A television hangs on a steel rail by brackets screwed to its back. Each bracket has a flat cheek on either side that hooks over the rail. This is the outer cheek of the right bracket; it also holds the tilt setting.

Positions are depth behind the screen's back, then height from the rail frame's centre:
- rail lip 1.9 mm thick, front face at 17.5, top at 76; it rises from a shelf whose underside is at 60 and top at 61.9; the cheek must rock on the lip by 15 degrees;
- tilt pivot, M6 screw, at 14, -5;
- clamp screw, M5, at 11, 17. It comes from the inner side, and there is no room for a loose nut to be held while it is tightened.

A safety screw pulls the cheek down on the lip with about 1.2 kN; the screen adds 0.13 kN. It must not open. Indoors, black. 100,000 a year.

The pull acts on the lip, beside the strip of metal that carries it, so the hook tries to open. Next to the throat that strip is about 8 mm wide. In 2.66 mm sheet, 1.3 kN gives some 300 MPa of bending and tension together. S355 holds that; soft deep-drawing steel would open.

The throat ends in a 1.5 mm radius, a little wider than the lip, so the plate can rock on the lip's top edge. Below, the slot flares to guide the hook on. The beak reaches 12 mm down behind the lip and stays clear of the shelf. The lower part of the plate widens behind the screws, and its top edge stays 10 mm under the shelf.

The clamp screw needs a thread in the plate itself. A collar drawn 2.2 mm outwards makes the thread 4.9 mm long, six turns of M5. Blanking, collar and tapping are all done in a progressive die, with a 3 mm pilot hole. The plate is tumbled and powder coated with the thread masked.

The part in CadQuery (millimetres):

```python
"""Right hook plate."""

import cadquery as cq

MEDIUM = 1.9
THICK = 2.66
LIP_Z = 76
BRACKET_DEPTH = 17.5
KNEE, CLAMP, PILOT = (14, -5), (11, 17), (10.7, 27.5)  # holes of the hook plates
KNEE_HOLE = 6.4
PILOT_HOLE = 3
COLLAR_H = 2.2  # with the plate, six turns of thread for the clamp screw
THROAT_R = 1.5
THROAT = (BRACKET_DEPTH + MEDIUM / 2, LIP_Z - (THROAT_R**2 - MEDIUM**2 / 4) ** 0.5)  # the hook rocks about this
HOOK = [(10, -11.5, 4), (23, -11.5, 5), (28, 10, 20), (27, 46, 2), (16, 50, 2), (THROAT[0] - THROAT_R, THROAT[1]),
        (THROAT[0] + THROAT_R, THROAT[1]), (23.8, 63.5, 1.2), (27, 65, 1.2), (27, 85.5, 5), (10.5, 85.5, 3), (6.6, 62, 20), (3.2, 19, 20)]


def outline(corners):
    points = [c[:2] for c in corners]
    face = cq.Sketch().polygon(points + points[:1])
    for u, v, radius in [c for c in corners if len(c) == 3]:
        corner = cq.selectors.NearestToPointSelector((u, v, 0))
        face = face.reset().vertices(corner).fillet(radius)
    return face.reset()


t = THICK
clamp_hole = 5

plate = cq.Workplane("XY").placeSketch(outline(HOOK)).extrude(t)
plate = plate.cut(cq.Workplane("XY").center(*THROAT).circle(THROAT_R).extrude(t))
plate = plate.union(
    cq.Workplane("XY", origin=(*CLAMP, t)).circle((clamp_hole + t) / 2).extrude(COLLAR_H)
)
for place, d in ((KNEE, KNEE_HOLE), (CLAMP, clamp_hole), (PILOT, PILOT_HOLE)):
    plate = plate.cut(cq.Workplane("XY").center(*place).circle(d / 2).extrude(t + COLLAR_H))

result = plate
```
